A captive nut draws a 1/4-36 male sleeve onto a fibre connector. One sits in air and one in ultra-high vacuum, and both are the same part, so we need 1,000 a year.

Measure from the front of the ferrule's foot, z = 0, towards the tip. The foot is up to 6.47 mm across. The journal is 5.65 mm from z = 0 to 2.5, then the body is 4.55 mm up to the shoulder at z = 4.5, where the sleeve stops. Some sleeves reach 1.5 mm behind the shoulder. A C-clip of spring wire, 6.1 mm outside, 0.4 thick and 0.6 wide, sits in the journal at z = 1.2 to 1.8, with 0.1 mm of play backwards. It can close to 5.6 mm outside.

The nut goes on last, over the tip, without tools. It must spin freely and engage at least three turns. Fingers apply up to 0.3 N·m, which pulls 240 N. It is baked at 250 °C, with no plating, grease or closed pocket.

Bare 304 suits both sides, and turning makes the whole nut from bar. The solid bar is knurled first, then drilled, reamed, grooved and tapped.

The back bore is 5.7, which runs on the journal with 0.05 mm of play. A 0.5 mm lead-in opens it to 6.7. Pushed over the clip, it squeezes the clip shut until it springs out into a groove 6.1 across and 0.8 wide. The same lead-in lets the nut's back reach about 0.1 mm over the edge of the 6.47 foot, which gives about 0.3 mm of float in all. Under 240 N the groove wall, 0.2 mm high, bears at about 73 MPa.

At 7 mm long, the nut reaches 2.7 mm past the shoulder when pulled forward, or 3.6 turns after the mouth chamfer. The thread runs 4.8 mm deep, so a recessed sleeve doesn't run out of thread.

The diamond knurl is 7.9 across for grip; the nose is plain at 7.5. The open thread vents the inside.

The part in build123d (millimetres):

```python
"""Coupling nut. Back on z = 0, mouth up; the grip has a diamond knurl."""

from math import pi
from build123d import *

EDGE = 0.15
THREAD_D = 6.35
THREAD_CORE = 5.7
NUT_D, NUT_L, NOSE_D, NOSE_L, KNURL_CHAMFER = 7.9, 7, 7.5, 2, 0.2
KNURL_TEETH, KNURL_ROWS, KNURL_H = 32, 6, 0.09
NUT_BORE, NUT_LIP, NUT_THREAD_L, NUT_FLOAT = THREAD_CORE, 1, 4.8, 0.2
NUT_LEAD, NUT_GROOVE_D = 0.5, 6.1  # the lead-in closes the clip, which springs out into the groove
CLIP_W = 0.6
NUT_GROOVE_W = CLIP_W + NUT_FLOAT


def half(*corners):
    """Corners of a turned section, given as diameter and height."""
    return [(d / 2, z) for d, z in corners]


def rims(part, d, *heights):
    """The circular edges of one diameter at these heights."""
    return [e for e in part.edges().filter_by(GeomType.CIRCLE)
            if abs(2 * e.radius - d) < 0.001 and any(abs(e.arc_center.Z - z) < 0.001 for z in heights)]


nose_z, thread_z, root_d = NUT_L - NOSE_L, NUT_L - NUT_THREAD_L, NUT_D - 2 * KNURL_H
long, wide = (nose_z - 2 * KNURL_CHAMFER) / (KNURL_ROWS + 1), pi * root_d / KNURL_TEETH / 2
with BuildPart() as diamond:
    with BuildSketch(Plane.YZ.offset((root_d - KNURL_H) / 2)):
        Polygon((wide, 0), (0, long), (-wide, 0), (0, -long))
        offset(amount=-KNURL_H / 4)
    extrude(amount=1.5 * KNURL_H, taper=30)
with BuildPart() as nut:
    with BuildSketch(Plane.XZ):
        Polygon(*half((NUT_BORE, 0), (root_d, 0), (root_d, nose_z - (root_d - NOSE_D) / 2), (NOSE_D, nose_z),
                      (NOSE_D, NUT_L), (THREAD_D, NUT_L), (THREAD_D, thread_z), (NUT_BORE, thread_z)), align=None)
        with Locations((0, NUT_LIP)):
            Rectangle(NUT_GROOVE_D / 2, NUT_GROOVE_W, align=Align.MIN, mode=Mode.SUBTRACT)
    revolve(axis=Axis.Z)
    chamfer(rims(nut, root_d, 0), KNURL_CHAMFER - KNURL_H)
    chamfer(rims(nut, NOSE_D, NUT_L) + rims(nut, THREAD_D, NUT_L), EDGE)
    chamfer(rims(nut, NUT_BORE, 0), NUT_LEAD)
    with Locations([Pos(Z=KNURL_CHAMFER + (row + 1) * long) * Rot(Z=(tooth + row / 2) * 360 / KNURL_TEETH)
                    for row in range(KNURL_ROWS) for tooth in range(KNURL_TEETH)]):
        add(diamond.part)

result = nut.part
```
